Please design the piston for a 50.8 mm air cylinder. It pushes on the end of a 41.2 mm round steel rack, which has a 1 mm chamfer and a toothed flat 11.75 mm from its axis, and there are four in each actuator, so 3,200 a year.

Datum: the face that touches the rack. A shoulder bolt in the rack holds the piston: shoulder 9.5 mm across and 19.05 long, head 14.3 across and 6.35 high. The rack may sit slightly off the cylinder's axis and must not tilt the piston. Air must not leak along the bolt; the O-ring there is 9.25 x 1.78.

It carries a U-cup of 41.3 x 50.8 x 4.8, two wear bands 4.9 wide and 1.5 thick, and a magnet ring of 42 x 49.6 x 3.9. Pressure acts on the far face, up to 50 bar. That face lands on a flat 50.7 mm spigot with an air hole of 13 or 17 mm in its middle, and must start again from there.

At 50 bar the piston presses the rack's end with about 9.6 kN, or 10 MPa on the contact, so 6061-T6 is strong enough and light. Every feature is round: grooves and bore are turned in one setting, and the rack side is faced after parting off.

The web under the bolt's head is 18.75 mm against a 19.05 mm shoulder, and the hole is 9.8 mm. That leaves 0.3 mm of float along and 0.15 mm across, so the rack cannot tilt the piston.

The body is 50.4 mm across and 36 mm long. Bands sit near both ends, with the magnet and U-cup between them, beside a 32 mm waist. A 12.3 mm gland squeezes the bolt's O-ring by about a fifth; its short ramp lets the bolt's head push the ring in.

A recess 38 mm across and 0.8 mm deep lets air behind the landed piston.

CAD program (CadQuery, mm):

```python
"""Piston."""

import cadquery as cq

SINK = 0.3  # lead-in at the mouth of the bolt's hole, on the rack side
LEAD_IN = 0.5
PISTON_D, PISTON_L = 50.4, 36
BAND_ID = 47.7
SEAL_ID = 41.3
MAGNET_ID = 42
# Grooves: z, width, inner diameter
BAND_GROOVES = ((2, 5, BAND_ID), (29, 5, BAND_ID))
WAIST = (8.5, 4.5, 32)
MAGNET_GROOVE = (14.5, 4, MAGNET_ID)
SEAL_GROOVE = (21.5, 5.2, SEAL_ID)
PISTON_GROOVES = (*BAND_GROOVES, WAIST, MAGNET_GROOVE, SEAL_GROOVE)
PISTON_HOLE_D, PISTON_COUNTERBORE_D = 9.8, 15
BOLT_GLAND_D, BOLT_GLAND_DEPTH = 12.3, 3.9  # with its ramp
BOLT_GLAND_RAMP = (0.45, 0.8)  # across, along: so short that the bolt's head pushes the O-ring through it
FACE_RELIEF_D, FACE_RELIEF_DEPTH = 38, 0.8  # lets air behind a piston that has landed
BOLT_SHOULDER_L = 19.05
PISTON_FLOAT = 0.3  # the bolt seats on its shoulder, and its head never clamps the piston
PISTON_WEB = BOLT_SHOULDER_L - PISTON_FLOAT

piston = cq.Workplane("XY").circle(PISTON_D / 2).extrude(PISTON_L).edges("%CIRCLE").chamfer(LEAD_IN)

for z, w, d in PISTON_GROOVES:
    ring = cq.Workplane("XY", origin=(0, 0, z)).circle(PISTON_D).circle(d / 2).extrude(w)
    piston = piston.cut(ring)

# The stepped bore, from the rack side up to the face relief
across, along = BOLT_GLAND_RAMP
gland_z = PISTON_WEB - BOLT_GLAND_DEPTH
relief_z = PISTON_L - FACE_RELIEF_DEPTH
bore = (
    cq.Workplane("XZ")
    .polyline(
        [
            (0, 0),
            (PISTON_HOLE_D / 2 + SINK, 0),
            (PISTON_HOLE_D / 2, SINK),
            (PISTON_HOLE_D / 2, gland_z),
            (BOLT_GLAND_D / 2, gland_z),
            (BOLT_GLAND_D / 2, PISTON_WEB - along),
            (BOLT_GLAND_D / 2 + across, PISTON_WEB),
            (PISTON_COUNTERBORE_D / 2, PISTON_WEB),
            (PISTON_COUNTERBORE_D / 2, relief_z - LEAD_IN),
            (PISTON_COUNTERBORE_D / 2 + LEAD_IN, relief_z),
            (FACE_RELIEF_D / 2, relief_z),
            (FACE_RELIEF_D / 2, PISTON_L),
            (0, PISTON_L),
        ]
    )
    .close()
    .revolve(360, (0, 0, 0), (0, 1, 0))
)

result = piston.cut(bore)
```
